A rover's sonar head hangs on clamps that slide along two upright tubes, and each tube's top end needs closing so that a loosened clamp can't be lifted off. The tube is 20 mm outside and 17 mm inside, and the clamp's bore is 20.1 mm, opening to 20.9 mm at its mouth. Someone adjusting the head may pull it up against the end with 100 N; the part goes on after the clamps, is within reach of hands, and twenty a year are needed.

To catch the clamp, the head must be wider than the 20.9 mm mouth. I make it 22 mm across and 5 mm high, with a 1 mm chamfer where hands brush it.

The stem is 16.7 mm across and 8 mm long. In the 17 mm tube this leaves 0.15 mm all round for adhesive, and takes up the spread of drawn tube. The bonded face is about 390 mm², so 100 N loads it with 0.26 MPa, which is little for a structural adhesive. A thread would need a thicker tube, and a cross pin would stand in the clamp's way.

It is a round part with no cross features, so it is turned complete from 6061 bar and anodised. A small chamfer on the stem's end helps it start. Once bonded it stays, so the clamps have to be on the tube first.

The part in FreeCAD (millimetres):

```python
"""Rod plug."""

import FreeCAD as App
import Part
from FreeCAD import Vector

ROD_D = 20
TUBE_WALL = 1.5


def turned(profile):
    """A solid of revolution about Z from corners (radius, z)."""
    points = [Vector(r, 0, z) for r, z in profile]
    face = Part.Face(Part.makePolygon(points + points[:1]))
    return face.revolve(Vector(0, 0, 0), Vector(0, 0, 1), 360)


stem, head = ROD_D / 2 - TUBE_WALL - 0.15, ROD_D / 2 + 1
plug = turned([(0, -8), (stem - 0.5, -8), (stem, -7.5), (stem, 0), (head, 0), (head, 4), (head - 1, 5), (0, 5)])

result = plug
Part.show(result)
```
